- One fitter must be able to lift this panel off to reach the gas units in the left side of a purge cabinet.
- Datum: lower front corner of the frame's left face, which is 627.6 mm deep.
- Frame: 38.1 mm square tubes flush with that face. Posts are centred 19 and 608.5 mm back, a sill 19 mm up, a top rail 778.7 mm up.
- Front sheets lie on the frame's front face.
- The console's underside starts 691.5 mm up at the front and rises at 47 degrees to 797.7 mm.
- From there the sheets above have their underside at 797.7 mm, as far as 508.8 mm back. Behind that, the next sheet starts at 800 mm.
- The panel carries nothing. Clean room, wiped down.
- The cabinet is close to its mass limit: 2.5 kg at most.
- 30 a year.

Weight rules this panel, both for the fitter who lifts it and for the cabinet's limit. Its area is 0.495 m². In 1.52 mm 5052 aluminium it weighs 0.495 x 1.52 x 2.68 = 2.0 kg; in 1.21 mm steel it would be 4.7 kg. It is laser cut and powder coated, and needs no folds because frame tubes stand behind it.

The outline follows the sheets around it. It stops 0.2 mm short of the frame's front and rear faces and of the sheets above, and 0.5 mm short of the sloping console. That is too little: in its screw holes the panel can sit 0.75 mm off its place, and the coat takes about 0.1 mm more at each edge, so it can jam against the sheets around it or hold them off the frame. Before it is made, all these gaps must be widened to 1 mm. Behind the deck the top edge steps up by 2.3 mm, which closes the slot that the deck's thickness would leave there. The step stands 0.5 mm behind the deck's rear edge, and this gap too must be widened to 1 mm.

Twelve M5 screws go into the tubes' centre lines: three in each post, three in the sill and three in the top rail. Their 6.5 mm holes take up the errors of a welded frame.

The model, in CadQuery:

```python
"""Left side panel.

x runs back from the middle of the frame's depth, 313.8 mm behind the brief's datum; y runs up from the datum;
z runs inward from the panel's outer face. The heights among the constants are over the floor, 80 mm below the datum.
"""

from math import radians, tan
import cadquery as cq

BOTH = (-1, 1)

SHEET = 1.21
ALU = 2.28
LIGHT = 1.52
TUBE = 38.1
WIDE = {4: 5.3, 5: 6.5}  # clearance holes for M4 and M5 where a sheet meets the welded frame
DEPTH = 630
BOTTOM_Z = 80
KNEE_Z = 772
DECK_Z = 880
SLOPE = 47
WALL_Y = 195
FRAME_Y, FRAME_TOP = DEPTH / 2 - SHEET, DECK_Z - ALU
POST_Y = FRAME_Y - TUBE / 2
SILL_Z = BOTTOM_Z + TUBE / 2
RAIL_Z = FRAME_TOP - TUBE / 2
POST_ROW = (160, 410, 660)
SIDE_PATTERN = [(k * POST_Y, z) for k in BOTH for z in POST_ROW] + [(y, SILL_Z) for y in (-180, 0, 180)] + [(y, RAIL_Z) for y in (-170, 40, 250)]

edge, knee, top = FRAME_Y - 0.2, KNEE_Z - 1 - BOTTOM_Z, FRAME_TOP - 0.2 - BOTTOM_Z

result = (
    cq.Workplane("XY")
    .polyline([
        (-edge, 0),
        (edge, 0),
        (edge, top + ALU),
        (WALL_Y + 0.5, top + ALU),
        (WALL_Y + 0.5, top),
        ((top - knee) / tan(radians(SLOPE)) - edge, top),
        (-edge, knee),
    ])
    .close()
    .extrude(LIGHT)
    .faces(">Z")
    .workplane(origin=(0, 0, 0))
    .pushPoints([(y, z - BOTTOM_Z) for y, z in SIDE_PATTERN])
    .hole(WIDE[5])
)
```
